In a robot's vertical axis a 12 mm ball screw lifts the tool, and this part ties its nut to the carriage. From the screw's axis, the carriage's flat back is 21 mm away, with two M5 screws 24 mm apart that reach 6 mm in. The module's floor is 19 mm away on the opposite side, a wall 20.7 mm to one side and a rail block 22 mm to the other. The nut has a 24 mm barrel, 30 mm long, and a flange with four M4 screws on a 32 mm circle, at 45° to the carriage's face. The M5 screws lie 21 mm behind the flange. The drive pushes with up to 550 N either way, through 100 mm of travel. One per machine, 120 a year.

The space is a narrow channel and the load reverses, so a solid block round the nut is the stiffest answer. It is milled from 6061-T6, 30 x 38 x 37 mm, and keeps 3 mm from floor and rail block and 1.7 mm from the wall.

A 24.05 mm bore runs right through and centres the nut's barrel over its whole length. The flange bolts to one end with four M4 threads, 14 mm deep. The two M5 threads in the carriage's face are 9 mm deep and stand beside the bore, 12 mm off its axis, where there is depth for them. At 21 mm from the flange they also stay clear of the M4 threads.

The thrust acts 21 mm from the carriage: 550 x 21 = 11.6 N m. In the worse direction the block tips over an edge 9 mm from its screws, which then take about 640 N each, little for M5.

The model, in build123d:

```python
"""Nut block, in the module's coordinates: the ball screw's axis runs up along x at y = 18, z = 26.
The nut's flange lies on the face x = 18, the carriage on the face z = 47."""

import math
from build123d import *

MOD_FLOOR = 7
WEB = (47, 53)
Z_SCREW_U = 18
Z_SCREW_W = 26
Z_NUT_S = 8
NUT_PCD = 32
PX = (1, 0, 0)
PY = (0, 1, 0)
UP = (0, 0, 1)
DOWN = (0, 0, -1)
CUT, LOW = Mode.SUBTRACT, (Align.CENTER, Align.CENTER, Align.MIN)


def at(point=(0, 0, 0), z=UP, x=None):
    """A place whose own z points along z."""
    return Location(Plane(origin=point, z_dir=z, x_dir=x or (PY if abs(z[0]) > 0.9 else PX)))


def grid(a, b, x=0, y=0):
    return [(x + i * a / 2, y + k * b / 2) for i in (-1, 1) for k in (-1, 1)]


def level(points, z):
    return [(x, y, z) for x, y in points]


def block(x0, x1, y0, y1, z0, z1, mode=Mode.ADD):
    with Locations(((x0 + x1) / 2, (y0 + y1) / 2, (z0 + z1) / 2)):
        Box(abs(x1 - x0), abs(y1 - y0), abs(z1 - z0), mode=mode)


def rods(d, points, way, length, mode=Mode.ADD):
    with Locations(*[at(p, way) for p in points]):
        Cylinder(d / 2, length, align=LOW, mode=mode)


def holes(d, points, way, depth, bore=None, sink=None):
    """Holes from points along way; bore is a counterbore's diameter and depth, sink a 90 degree countersink's diameter."""
    rods(d, points, way, depth, CUT)
    if bore:
        rods(bore[0], points, way, bore[1], CUT)
    if sink:
        mouth = bore[0] if bore else d
        with Locations(*[at(p, way) for p in points]):
            Cone(sink / 2, mouth / 2, (sink - mouth) / 2, align=LOW, mode=CUT)


NUT_BLOCK_S = (Z_NUT_S + 10, Z_NUT_S + 40)
NUT_BLOCK_SCREWS = [(NUT_BLOCK_S[0] + 21, Z_SCREW_U + side * 12) for side in (-1, 1)]
NUT_SCREWS = grid(NUT_PCD * math.sqrt(0.5), NUT_PCD * math.sqrt(0.5), Z_SCREW_U, Z_SCREW_W)

with BuildPart() as hanger:
    block(*NUT_BLOCK_S, Z_SCREW_U - 19, Z_SCREW_U + 19, MOD_FLOOR + 3, WEB[0])
    holes(24.05, [(NUT_BLOCK_S[0], Z_SCREW_U, Z_SCREW_W)], PX, 30, sink=25)
    holes(4, [(NUT_BLOCK_S[0], u, w) for u, w in NUT_SCREWS], PX, 14)
    holes(5, level(NUT_BLOCK_SCREWS, WEB[0]), DOWN, 9)

result = hanger.part
```
